At the tail of an underwater crawler, a G1/2 weld socket, 27 mm across and 34 long, has to be held 224 mm above the steel deck, pointing fore and aft, for a water hose at 6 bar. The same part supports one end of a 9.5 mm cross plate that meets its side edge from 118 to 224 above the deck and, when the machine's umbilical is taut, pushes forward with up to 1.2 kN, acting 210 above the deck. A towing eye of 9.5 mm plate, 135 high, stands welded against its rear face, 12 mm off its middle; 40 are needed a year.

I treat it as a post welded to the deck, bent by the umbilical. A 9.53 mm S355 plate, 90 wide at the foot, sees 1,200 x 210 / 1,362 = 185 MPa with no help at all, about half its yield, and the towing eye behind braces the lower 135 mm as well. The bending fades upward, so the plate tapers to 60 at the top, 254 above the deck, with 25 mm corners. The hole for the socket is 27.3, just enough to slip it in and weld it round, with 16 mm of plate left above. It is laser-cut in one pass and needs no machining, because the thread is in the socket.

The part in CadQuery (millimetres):

```python
"""Water bulkhead, drawn flat. Its y is the height above the underside of the crawler's tracks, so the deck's top, where its foot stands, is at y = 256.35."""

import cadquery as cq

PLATE = 6.35
HEAVY = 9.53
DECK_Z = 250
DECK_TOP = DECK_Z + PLATE
OUTLET_Z = 480

WATER_SOCKET = (27, 34)  # weld socket ISO 228 G1/2
WATER_BULKHEAD = (45, 30)

foot, head = WATER_BULKHEAD

result = (
    cq.Workplane("XY")
    .polyline([(-foot, DECK_TOP), (foot, DECK_TOP), (head, OUTLET_Z + head), (-head, OUTLET_Z + head)])
    .close()
    .extrude(HEAVY)
    .edges("|Z")
    .edges(">Y")
    .fillet(25)
    .faces(">Z")
    .workplane(origin=(0, OUTLET_Z, HEAVY))
    .hole(WATER_SOCKET[0] + 0.3)
)
```
